A washing tub is held down on its floor by four screws, and the joint between them must hold spray and a few millimetres of warm detergent water without leaking; it is opened only for repair. The tub's lower edge is about 2.3 mm wide and follows a rectangle of 374 × 310 mm with R18 corners; it ends 1.35 mm above a ledge 3.1 mm wide whose outer wall leaves 0.1 mm round that rectangle, and hard stops fix this gap. In the middle of one long side a sill 21.2 mm wide and 10 mm deep interrupts the ledge, and the seal must close against it too; 20,000 joints are made each year.

Only four screws pull this long joint together, so the seal has to close under little force. Closed-cell foam does that and takes up no water.

It is 2 mm thick and is pressed to 1.35 mm, about a third. That leaves spring for warped edges, while the hard stops keep it from being crushed.

The strip is 3 mm wide, a little more than the tub's edge, and its outer line is the full 374 × 310 mm, so the ledge's wall locates it. Cut from sheet in one piece, it goes round all four corners without a joint.

At the sill it is open by 20 mm. That is 1.2 mm less than the sill's width, so each end is pressed against it by 0.6 mm. An opening of 21 mm would press each end by only 0.1 mm. This is too little: cut foam strays by a few tenths of a millimetre, so an end could stand off the sill and let water through. The fitter sets both ends against the sill first and lays the strip from there along the ledge's wall, so that the foam takes up the surplus and doesn't bow off the ledge.

CAD program (CadQuery, mm):

```python
"""Tub gasket."""

import cadquery as cq

SEAL_T = 2
TUB_W, TUB_FRONT, TUB_BACK, TUB_R = 374, -192, 118, 18
SLOT_W = 22
SILL_W, SILL_D = SLOT_W - 0.6, 10  # the sill's width at its foot, which its draft narrows to 21.2 at the ledge, and its depth


def tub_outline(grow=0.0):
    return (
        cq.Sketch()
        .rect(TUB_W + 2 * grow, TUB_BACK - TUB_FRONT + 2 * grow)
        .vertices()
        .fillet(TUB_R + grow)
        .moved(cq.Location(cq.Vector(0, (TUB_FRONT + TUB_BACK) / 2, 0)))
    )


def make_tub_gasket():
    gasket = cq.Workplane("XY").placeSketch(tub_outline()).extrude(SEAL_T)
    inside = cq.Workplane("XY").placeSketch(tub_outline(-3)).extrude(SEAL_T)
    gap = (
        cq.Workplane("XY")
        .center(0, TUB_BACK)
        .rect(SILL_W - 1.4, SILL_D)  # each end is pressed against the sill by 0.6
        .extrude(SEAL_T)
    )
    return gasket.cut(inside).cut(gap)


result = make_tub_gasket()
```
